A rotor turns on two 6804 bearings around a fixed Ø19.99 spindle. The outer rings press against a rib in the rotor, 6 mm high with a Ø29.5 bore. A spring pushes the two inner rings (bore 20, outside 23.8 mm) toward each other with 75 N, and that force has to run through the balls to take out their play.

What's missing is a stop between the inner rings, in case someone overtightens the nut behind the spring. In normal running it must carry nothing. The bearings' end play stays below 0.2 mm.

It is laid into the rotor before the second bearing closes the space and before the spindle goes in, so nobody can reach it to line it up. The Ø19.99 journal begins with a 0.7 mm chamfer. Once assembled, the rotor turns around it without rubbing. We need 200 a year.

The stop is a turned aluminium ring, matched to its bearings and typically 5.88 mm long. Before the bearings are pressed in, push each one's inner ring toward the rib side with 75 N and measure how far it stands out of the outer ring's face, usually about 0.05 mm. The ring is turned to the rib's measured height less both amounts, less 0.02 mm; the model has the typical 6 - 0.1 - 0.02 = 5.88 mm. So the spring's 75 N pass through the balls and the ring meets both inner rings only when the nut is forced. It stays with its rotor and bearings.

A fixed 5.8 mm, short enough for any pair of bearings, would meet them too late to save the bearings. The inner rings would first have to close by the full 0.2 mm, 0.1 mm at each bearing. With a 6804's usual play I estimate that this takes 6 kN or more through the balls; half of an axial load counts as static load, so that is 3 kN against a rating of about 2.5 kN. The matched ring leaves them only 0.02 mm to close, or up to about 0.07 mm where pressing the outer rings in has taken up some play. I estimate that this takes less than 2 kN, so less than 1 kN of static load.

Its ends are Ø23, inside the inner rings' 23.8 mm, and so touch nothing that turns. The bore is Ø20.1, an easy slide over the spindle.

Before the spindle enters, the ring would drop off centre. A collar of Ø29, 2 mm wide at mid-length, holds it within 0.25 mm of the rib's axis. The bore's 0.5 mm chamfers and the journal's own then bring it in line. On the spindle it can shift only 0.055 mm, which keeps the collar about 0.2 mm off the turning rib. The part is symmetrical, so it can't go in the wrong way round.

The part in build123d (millimetres):

```python
"""Inner spacer."""

import math
from build123d import *

EDGE = 0.5
LEAD_IN = 0.3
SHOULDER_D = 23
RIB_H = 6
RING_ID = 29.5
SPACER_SHORT = 0.12  # typical: each inner ring stands out about 0.05 under the spring's 75 N, and 0.02 stays free; every spacer is turned to match its own rib and bearings
SPACER_H, COLLAR_D, COLLAR_H = RIB_H - SPACER_SHORT, RING_ID - 0.5, 2  # its collar centres the spacer in the rib until the spindle enters
WASHER_ID = 20.1


def chamfered(corners):
    """The points (r, z) of a turned section whose corners are (r, z) or (r, z, chamfer)."""
    points = []
    for k, (r, z, *c) in enumerate(corners):
        for other in (corners[k - 1], corners[(k + 1) % len(corners)]) if c else ():
            share = c[0] / math.dist((r, z), other[:2])
            points.append((r + (other[0] - r) * share, z + (other[1] - z) * share))
        points += [] if c else [(r, z)]
    return points


def section(corners):
    """The half section of a piece that is turned about Z."""
    with BuildSketch(Plane.XZ) as sketch:
        Polygon(*chamfered(corners), align=None)
    return sketch.sketch


INNER_SPACER_SECTION = [(WASHER_ID / 2, -SPACER_H / 2, EDGE), (SHOULDER_D / 2, -SPACER_H / 2), (SHOULDER_D / 2, -COLLAR_H / 2), (COLLAR_D / 2, -COLLAR_H / 2, LEAD_IN)]
INNER_SPACER_SECTION += [(r, -z, *edge) for r, z, *edge in INNER_SPACER_SECTION[::-1]]
corners = INNER_SPACER_SECTION

with BuildPart() as piece:
    revolve(section(corners), Axis.Z)

result = piece.part
```
